- Carries and drives one wheel of a six-wheeled, skid-steered vehicle.
- Datum: the wheel's mounting face, distances inward.
- Wheel: 50 mm pilot, four M12 bolts on a 90 mm circle; tyre 500 mm across, its middle at 20 mm.
- Shaft seal, 50 mm bore, from 21 to 29 mm.
- Two 30207 taper bearings, 35 mm bore, back to back; backs of their inner rings at 31.75 and 130.25 mm. A nut, M35 × 1.5, sets them.
- Gearbox: hollow output, 32 mm bore, from 147 to 208 mm, with a 10 × 8 mm key.
- Four M8 gearbox screws on a 100 mm circle, behind the wheel mounting, must be reachable with the axle in place.
- Loads: 2.9 kN upward and 2.3 kN sideways at the tread; 294 N m peak torque; 120 rpm.
- Mud and water outside the seal.
- 600 a year.

Sideways sliding is the worst load. At the step behind the outer bearing it gives (2.3 kN × 250 + 2.9 kN × 12) / 4,216 mm³ = 145 MPa, before the notch effect of the 1.2 mm fillet. Quenched and tempered 42CrMo4 carries that with a good margin for shock.

A 124 mm flange on a 35 mm shank would waste most of a bar: about 20 kg of steel for a part under 3 kg. At 600 a year a drop forging pays. It is then turned, and the bearing seats and the seal's 50 mm land are ground. The land is also hardened against grit.

Diameters fall from the flange inward, so seal, bearings, nut and gearbox follow one another. Between the bearings the shank is relieved to 34.5 mm, so the outer bearing's inner ring slides along it easily.

The 32 mm tail has a keyway 56 mm long and 5 mm deep. Its 27 mm core sees 76 MPa in shear at peak torque.

Four scallops in the flange, between the wheel bolts, open the way to the gearbox screws.

The part in CadQuery (millimetres):

```python
"""Axle. z points outward; the wheel's mounting face, the brief's datum, lies at z = 120."""

import cadquery as cq

TRACK = 960
HULL_Y = 365
PAD_T = 15
PAD_Y = HULL_Y + PAD_T
RIM_MOUNT_Z = 20
WHEEL_PCD = 90
WHEEL_PILOT = 50
WHEEL_PILOT_L = 7
PLAY = 0.04
CONE_SEAT = 35.02  # m5, ground
CONE_BORE = 35
TAPER_T = 18.25
CUP_Z = (8, 70)  # backs of the inner and the outer cup
AXLE_WAIST = (34.5, CUP_Z[0] + 1, CUP_Z[1] - 1)  # relieved between the seats
SEAL_D = 50
MOUNT_Z = TRACK / 2 - PAD_Y + RIM_MOUNT_Z
AXLE_FLANGE, SCALLOP = (124, 12), (64, 24)  # scallops let the driver reach the reducer screws
AXLE_THREAD_Z, AXLE_RELIEF, AXLE_TAIL, AXLE_END_Z = -23, (32.6, -12.5, -9.5), 32, -84
AXLE_KEY = (10, 8, 56, 5)
AXLE_KEY_Z = -53.5

CONE_Z = CUP_Z[1] + TAPER_T  # back of the outer cone
AXLE_TAIL_R = (AXLE_TAIL - 0.02) / 2
FLANGE_R = AXLE_FLANGE[0] / 2
FLANGE_Z = MOUNT_Z - AXLE_FLANGE[1]
PILOT_R = (WHEEL_PILOT - 2 * PLAY) / 2
PILOT_Z = MOUNT_Z + WHEEL_PILOT_L

axle = (
    cq.Workplane("XZ")
    .moveTo(0, AXLE_END_Z)
    # tail
    .lineTo(AXLE_TAIL_R - 1, AXLE_END_Z)
    .lineTo(AXLE_TAIL_R, AXLE_END_Z + 1)
    .lineTo(AXLE_TAIL_R, AXLE_THREAD_Z - 0.5)
    .tangentArcPoint((0.5, 0.5))
    # M35 x 1.5 thread and the relief behind it
    .lineTo(CONE_BORE / 2 - 1, AXLE_THREAD_Z)
    .lineTo(CONE_BORE / 2, AXLE_THREAD_Z + 1)
    .lineTo(CONE_BORE / 2, AXLE_RELIEF[1])
    .lineTo(AXLE_RELIEF[0] / 2, AXLE_RELIEF[1])
    .lineTo(AXLE_RELIEF[0] / 2, AXLE_RELIEF[2])
    # cone seats, with the waist between them
    .lineTo(CONE_SEAT / 2, AXLE_RELIEF[2])
    .lineTo(CONE_SEAT / 2, AXLE_WAIST[1])
    .lineTo(AXLE_WAIST[0] / 2, AXLE_WAIST[1])
    .lineTo(AXLE_WAIST[0] / 2, AXLE_WAIST[2])
    .lineTo(CONE_SEAT / 2, AXLE_WAIST[2])
    .lineTo(CONE_SEAT / 2, CONE_Z - 1.2)
    .tangentArcPoint((1.2, 1.2))
    # seal seat
    .lineTo(SEAL_D / 2 - 1.5, CONE_Z)
    .lineTo(SEAL_D / 2, CONE_Z + 1.5)
    .lineTo(SEAL_D / 2, FLANGE_Z - 2)
    .tangentArcPoint((2, 2))
    # flange
    .lineTo(FLANGE_R - 0.5, FLANGE_Z)
    .lineTo(FLANGE_R, FLANGE_Z + 0.5)
    .lineTo(FLANGE_R, MOUNT_Z - 0.5)
    .lineTo(FLANGE_R - 0.5, MOUNT_Z)
    # wheel pilot
    .lineTo(PILOT_R, MOUNT_Z)
    .lineTo(PILOT_R, PILOT_Z - 1)
    .lineTo(PILOT_R - 1, PILOT_Z)
    .lineTo(0, PILOT_Z)
    .close()
    .revolve(360, (0, 0), (0, 1))
)

flange_face = cq.Workplane("XY", origin=(0, 0, MOUNT_Z))
wheel_holes = flange_face.polarArray(WHEEL_PCD / 2, 0, 360, 4).circle(12 / 2).extrude(-AXLE_FLANGE[1])
scallops = (
    cq.Workplane("XY", origin=(0, 0, MOUNT_Z))
    .polarArray(SCALLOP[0], 45, 360, 4)
    .circle(SCALLOP[1])
    .extrude(-AXLE_FLANGE[1])
)

# The key's seat, at +x of the shaft
keyway = (
    cq.Workplane(cq.Plane(origin=(AXLE_TAIL / 2 - AXLE_KEY[3], 0, AXLE_KEY_Z), xDir=(0, 0, 1), normal=(1, 0, 0)))
    .slot2D(AXLE_KEY[2], AXLE_KEY[0])
    .extrude(AXLE_KEY[1])
)

result = axle.cut(wheel_holes).cut(scallops).cut(keyway)
```
